Housing for a patrol robot's control electronics, 100 a year. Datum: the centre of its underside.
- Inside: a computer of 150 x 120 x 55 (1.7 kg, 45 W), a safety relay of 90 x 60 x 28, and a 120 x 80 circuit board on M3 standoffs, 110 x 70 apart. Computer and relay are each held by two M4 screws, in ears at the middle of their short sides, 164 and 104 apart.
- Ten round cable sockets, M20 and 26 across, five each at front and rear.
- Two 60 mm fans with filters, on opposite sides. Each has four M4 screws on a 50 mm square.
- Below: four rubber mounts with M6 screws, on 260 x 200.
- Above: a lid held by four M4 screws through the front and rear walls, 125 each side of centre and 90 up. Its underside is at 100.
- Lid included, the box must stay under 105 high, because it slides out below a seal.
- The bay around it is damp and vented, and the robot shakes.

The box is folded from one laser-cut blank of 1.9 mm 5052 aluminium. At 100 a year that needs no tool, and 5052 takes the bends without cracking.

The computer stands crosswise, beside the board and the relay. They need 120 + 120 of length, and the box has 299.8 between its walls. The 296 x 256 floor also holds the 260 x 200 mount pattern.

The walls end at 98, which leaves 2 under the lid for a seal. They meet at the corners without welds, and a bead of polyurethane closes the joints.

Each end wall has five 20.3 holes at 40 pitch, so 14 is left between sockets for fingers. The side walls have 56 mm openings for the fans, opposite each other, so that air crosses the box.

A 1.9 sheet is too thin for good M4 threads. The holes for the M4 screws and the board are therefore sized for press-in nuts and standoffs, and nobody has to hold an M4 nut inside. The box is powder-coated, with the masked places left bare.

CAD program (CadQuery, mm):

```python
"""Control box."""

from math import cos, radians, sin
import cadquery as cq


def ring(diameter, count, first=0):
    """Points evenly spaced on a pitch circle."""
    return [(diameter / 2 * cos(radians(first + 360 * k / count)), diameter / 2 * sin(radians(first + 360 * k / count))) for k in range(count)]


def grid(dx, dy, x=0, y=0):
    """The four corners of a rectangle about x, y."""
    return [(x + s * dx / 2, y + t * dy / 2) for t in (-1, 1) for s in (-1, 1)]


T19 = 1.9
CLINCH = {4: (5.4, 7.9, 2), 5: (6.4, 8.7, 2), 6: (8.7, 11, 4)}  # self-clinching nuts: hole, body, height
BOX_UNITS = {"Computer": ((150, 120, 55), (-65, 0, 90), 5), "Safety relay": ((90, 60, 28), (65, -55, 0), 6)}
BOX = (296, 256, 100)
BOX_MOUNTS = grid(260, 200)
LID_GAP = 2
SOCKET_XS, SOCKET_Z, FAN_Z, FAN_SCREWS, LID_SCREW = (-80, -40, 0, 40, 80), 66, 52, grid(50, 50), (125, BOX[2] - 10)
BOARD_AT = (68, 40)
BOARD_HOLES = grid(110, 70)


def flange(length, reach, heading):
    """A wall bent up on a radius of the sheet's thickness, from an edge at reach from the middle."""
    r = 2 * T19
    c = cos(radians(45))
    bend = (
        cq.Workplane("YZ")
        .moveTo(reach, 0)
        .threePointArc((reach + r * c, r - r * c), (reach + r, r))
        .lineTo(reach + T19, r)
        .threePointArc((reach + T19 * c, r - T19 * c), (reach, T19))
        .close()
        .extrude((length - 4) / 2, both=True)
    )
    wall = cq.Workplane("XY", origin=(0, reach + 1.5 * T19, r)).box(
        length + 2 * T19 - 0.4, T19, BOX[2] - LID_GAP - r, centered=(True, True, False)
    )
    return bend.union(wall).rotate((0, 0, 0), (0, 0, 1), heading - 90)


def ear_holes(size, place, ports=0):
    x, y, angle = place
    return [(x + u, y + v) for u, v in ring(size[0] + 14, 2, angle)]


def box_screws():
    return [point for unit in BOX_UNITS.values() for point in ear_holes(*unit)]


def drilled(plane, diameter, points):
    """Round cutters through the whole box, square to a plane through its middle."""
    return cq.Workplane(plane).pushPoints(points).circle(diameter / 2).extrude(BOX[0], both=True)


width, depth, height = BOX
result = cq.Workplane("XY").box(width, depth, T19, centered=(True, True, False))
for s in (1, -1):
    result = result.union(flange(width, depth / 2, 90 * s))
    result = result.union(flange(depth, width / 2, 90 - 90 * s))

# Sockets and lid screws in the ends, fans in the sides
result = (
    result.cut(drilled("XZ", 20.3, [(x, SOCKET_Z) for x in SOCKET_XS]))
    .cut(drilled("XZ", CLINCH[4][0], [(t * LID_SCREW[0], LID_SCREW[1]) for t in (1, -1)]))
    .cut(drilled("YZ", 56, [(0, FAN_Z)]))
    .cut(drilled("YZ", CLINCH[4][0], [(u, FAN_Z + v) for u, v in FAN_SCREWS]))
)

# Mounts, self-clinching nuts and standoffs in the base
result = (
    result.cut(drilled("XY", 6.6, BOX_MOUNTS))
    .cut(drilled("XY", CLINCH[4][0], box_screws()))
    .cut(drilled("XY", 4.2, [(BOARD_AT[0] + u, BOARD_AT[1] + v) for u, v in BOARD_HOLES]))
)
```
